A cabinet has three drawers in the middle and a cupboard on each side. Design the wall between the drawers and the left cupboard.

Datums: y forward from the rear line, z from the ground. The drawer-side face is 174 mm left of the middle.

- Cupboard floor z = 85, worktop underside z = 785. Both have, 183 mm left of the middle, cam bolts at y = 44 and 236, for 15 mm cams centred 34 mm from the floor or worktop, and 8 mm dowels at 140 and 300.
- Drawer runners: 4 x 16 screws, 14 mm entering, at y = 70, 166 and 294, z = 188, 420 and 652.
- Cupboard shelf pins, 5 mm: y = 47 and 239, z = 305.5 and 540.5, adjustable by 32.
- Back panels on both sides: 3 mm, front faces at y = 20.
- Cupboard door: rear face at y = 334, closing on 3 mm buffers.

Leave the rear 8 mm free for leads. It carries 1,200 N down; each open drawer hangs 67 N on its runner, 490 mm forward. 3,000 a year.

Both faces are busy, so I first check that holes from opposite sides stay apart. The runner screws lie at 188, 420 and 652 mm, and the nearest shelf pin rows at 273.5, 337.5, 508.5 and 572.5, so none meet. That allows one 18 mm MDF board, 323 x 700 mm, routed and bored.

An open drawer loads the front runner screw most. About the rear screw it is 67 x 420/224, or roughly 126 N across the screw. Pilots of 2.8 mm go 15 deep and leave 3 mm to the cupboard face.

The cam pockets open to the cupboard, because the drawer side has only the runner gap. Two grooves for the backs, each 6 mm deep, face each other and leave a 6 mm web, enough where the board only guides thin panels. The front edge stops at 331 mm, so that a 3 mm buffer on it just meets the closed door.

CAD program (OpenSCAD, mm):

```openscad
// Left base partition. Here y runs to the rear, so the brief's y = 20 is -20; the finished board is centred on the origin.

$fn = 96;
eps = 0.01;

BASE_HEIGHT = 810;
THICK = 25;
BOARD = 18;
PLINTH_TOP = 85;
PARTITION_IN = 174;
// face of the backs; the inner boards stop short of the wall for the leads
BACK_Y = -20;
REAR_Y = -8;
GROOVE_W = 3.4;
GROOVE_D = 6;
PARTITION_OUT = PARTITION_IN + BOARD;
PARTITION_X = PARTITION_IN + BOARD / 2;
BASE_UNDER = BASE_HEIGHT - THICK;
BASE_MID = (PLINTH_TOP + BASE_UNDER) / 2;
CAM_D = 15;
CAM_DEPTH = 13.5;
CAM_REACH = 34;
BOLT_BORE = 8;
DOWEL_D = 8;
EDGE_DEPTH = 19;
BASE_ROW = [[-44, -236], [-140, -300]];  // cams, then dowels
SCREW_LENGTH = 16;
SCREW_PILOT = 2.8;
BASE_SHELF_Z = [310, 545];
BASE_PIN_Y = [-239, -47];
PIN_PITCH = 32;
// 5 mm shelf pin
PIN_D = 5;
PIN_DEPTH = 10;
PIN_DROP = 4.5;
FRONT_Y = -334;
GAP = 3;
DRAWER_H = 229;
FRONT_Z = PLINTH_TOP + GAP;
DRAWER_PITCH = DRAWER_H + GAP;
BUFFER_H = 3;
RUNNER_HEAD = 2;
FIXED_HOLES = [37, 165, 261];
BOX_Z = FRONT_Z + 25;
BOX_RUNNER = 75;
GROOVE_Y = BACK_Y + GROOVE_W / 2;

PARTITION_FRONT = FRONT_Y + BUFFER_H;
CAMS = BASE_ROW[0];
DOWELS = BASE_ROW[1];

// hole going up from z = 0
module bore(d, depth) {
    translate([0, 0, -eps])
        cylinder(d = d, h = depth + eps);
}

// hole in the outer face, going towards +x
module outer_bore(y, z, d, depth) {
    translate([-PARTITION_OUT, y, z])
        rotate([0, 90, 0])
            bore(d, depth);
}

// hole in the inner face, going towards -x
module inner_bore(y, z, d, depth) {
    translate([-PARTITION_IN, y, z])
        rotate([0, -90, 0])
            bore(d, depth);
}

// dowel holes and bolt holes of one edge
module edge_bores() {
    for (y = DOWELS)
        translate([0, y, 0]) bore(DOWEL_D, EDGE_DEPTH);
    for (y = CAMS)
        translate([0, y, 0]) bore(BOLT_BORE, CAM_REACH);
}

module partition() {
    difference() {
        translate([-PARTITION_OUT, PARTITION_FRONT, PLINTH_TOP])
            cube([BOARD, REAR_Y - PARTITION_FRONT, BASE_UNDER - PLINTH_TOP]);

        // dowel holes, bolt holes and cam pockets
        translate([-PARTITION_X, 0, PLINTH_TOP])
            edge_bores();
        translate([-PARTITION_X, 0, BASE_UNDER])
            mirror([0, 0, 1]) edge_bores();
        for (y = CAMS, z = [PLINTH_TOP + CAM_REACH, BASE_UNDER - CAM_REACH])
            outer_bore(y, z, CAM_D, CAM_DEPTH);

        // shelf pins
        for (y = BASE_PIN_Y, z = BASE_SHELF_Z, k = [-1:1])
            outer_bore(y, z - PIN_DROP + k * PIN_PITCH, PIN_D, PIN_DEPTH);

        // pilots for the drawer runners
        for (k = [0:2], x = FIXED_HOLES)
            inner_bore(PARTITION_FRONT + x, BOX_Z + BOX_RUNNER + k * DRAWER_PITCH,
                       SCREW_PILOT, SCREW_LENGTH + 1 - RUNNER_HEAD);

        // grooves for the backs, one in each face
        for (x = [-PARTITION_OUT, -PARTITION_IN])
            translate([x - GROOVE_D, GROOVE_Y - GROOVE_W / 2, PLINTH_TOP - eps])
                cube([2 * GROOVE_D, GROOVE_W, BASE_UNDER - PLINTH_TOP + 2 * eps]);
    }
}

// centre the board on the origin
translate([PARTITION_X, -(PARTITION_FRONT + REAR_Y) / 2, -BASE_MID])
    partition();
```
